A washing drone's pressure hose has to be held under an aluminium block. You're designing the fixed upper half of the clamp. Zero is the centre of an M4 thread in the block's underside; x runs across, z up. The block is 20 mm wide, x from -10 to 10, and the thread is 15 mm deep. Against its side at x = -10 stands a plate 6 mm thick that hangs 4 mm below the underside.

The hose, 10 mm across, runs fore and aft at x = -8, z = -20. A loose lower half is pulled up against yours by an M4 bolt at x = -17. The bolt's 7 mm hexagon head, 2.8 high, is on your side and can't be reached with a key once fitted. The lower half pivots on a flat of yours out to x = -31. The hose pulls down with 45 N, in constant spray. Fifty a year.

One screw must hold the saddle, so something else has to stop it turning. A lip rises 4 mm beside the block's free flank with 0.2 mm of play and does that.

It is printed in PA12: the stepped shape needs no tool, and nylon doesn't cut the hose. Only a post from x = -8 to the lip touches the block. The rest stays 8 mm below the block's underside, which clears the hanging plate by 4 mm.

The hose lies in a groove of 10.2 mm, 14 mm long, with 6.9 mm of material over it. The flat face is 0.75 mm above the hose's centre, so the two halves can close on it. The screw's head sinks into a 7.6 mm bore and bears on 10 mm of nylon; an M4 x 20 then has 10 mm of thread in the block. The hose reaches x = -3 and the 7 mm head x = -3.5, so any bore that lets the head in cuts the hose's groove. This one runs 0.8 mm into the groove's side, and would leave a sharp-edged opening against the hose, 4.8 mm long and 2.1 mm high. The opening's edge is therefore rounded to 0.5 mm, which widens it to 7.1 mm by 3.1 mm and leaves 3.5 mm of whole groove at each end. A hexagon pocket, 7.2 across and 3 deep, keeps the bolt from turning.

The model, in CadQuery:

```python
"""Hose saddle. Hangs under the block on one screw; a lip against the block keeps it from turning.

The brief's zero, the thread's centre in the block's underside, is at (0, 0, 241) here.
"""

from math import cos, pi
import cadquery as cq

CLEAR = {2: 2.2, 2.2: 2.6, 2.9: 3.4, 3: 3.4, 4: 4.5, 5: 5.5, 6: 6.6}
BELLY = 259
HOSE_D = 10
HOLDER_SHEET = 3
BLOCK_X = (-10, 10)
BLOCK_H = 15
BLOCK_BOLTS = (-159, -112)
SADDLE_AT, SADDLE_BOLT_X, SADDLE_BOLT_Z = (-8, sum(BLOCK_BOLTS) / 2, 221), -17, 230  # the hose, and the bolt that clamps it
SADDLE_X = (-31, 6)
SADDLE_W = 14
SADDLE_JAW = 11
SADDLE_GAP = 1.5
SADDLE_SCREW_Z = 231

BLOCK_MID = sum(BLOCK_X) / 2
UNDER = BELLY - HOLDER_SHEET


def rounded(points, width):
    """A prism along y, about y = 0, from (x, z) or (x, z, corner radius)."""
    body = (
        cq.Workplane("XZ", origin=(0, width / 2, 0))
        .polyline([p[:2] for p in points])
        .close()
        .extrude(width)
    )
    for p in points:
        if len(p) > 2:
            body = body.edges(cq.selectors.NearestToPointSelector((p[0], 0, p[1]))).fillet(p[2])
    return body


def jaw(outline):
    """A half of the hose clamp, with its groove and its bolt hole; y = 0 is its middle."""
    groove = (
        cq.Workplane("XZ", origin=(SADDLE_AT[0], SADDLE_W / 2, SADDLE_AT[2]))
        .circle((HOSE_D + 0.2) / 2)
        .extrude(SADDLE_W)
    )
    bolt = (
        cq.Workplane("XY", origin=(SADDLE_BOLT_X, 0, UNDER))
        .circle(CLEAR[4] / 2)
        .extrude(-(UNDER - SADDLE_AT[2] + SADDLE_JAW))
    )
    return rounded(outline, SADDLE_W).cut(groove).cut(bolt)


(near, far), seat, lip = SADDLE_X, UNDER - BLOCK_H, BLOCK_X[1] + 0.2
face, step = SADDLE_AT[2] + SADDLE_GAP / 2, SADDLE_AT[2] + SADDLE_JAW + 1

nut = (
    cq.Workplane("XY", origin=(SADDLE_BOLT_X, 0, SADDLE_BOLT_Z))
    .polygon(6, 7.2 / cos(pi / 6))
    .extrude(step - SADDLE_BOLT_Z)
)
screw = cq.Workplane("XY", origin=(BLOCK_MID, 0, seat)).circle(CLEAR[4] / 2).extrude(face - seat)
bore = cq.Workplane("XY", origin=(BLOCK_MID, 0, SADDLE_SCREW_Z)).circle(7.6 / 2).extrude(face - SADDLE_SCREW_Z)

saddle = (
    jaw([(near, face), (far, face), (lip + 3, step, 4), (lip + 3, seat + 4, 1), (lip, seat + 4), (lip, seat), (BLOCK_MID - 8, seat), (BLOCK_MID - 8, step, 1), (near, step, 1.5)])
    .cut(nut)
    .cut(screw)
    .cut(bore)
    # The screw's bore opens into the hose's groove; the edge between them is rounded, so that it doesn't cut the hose
    .edges(cq.selectors.NearestToPointSelector((BLOCK_MID - 3.8, 0, face + 2.1)))
    .fillet(0.5)
)

result = saddle
```
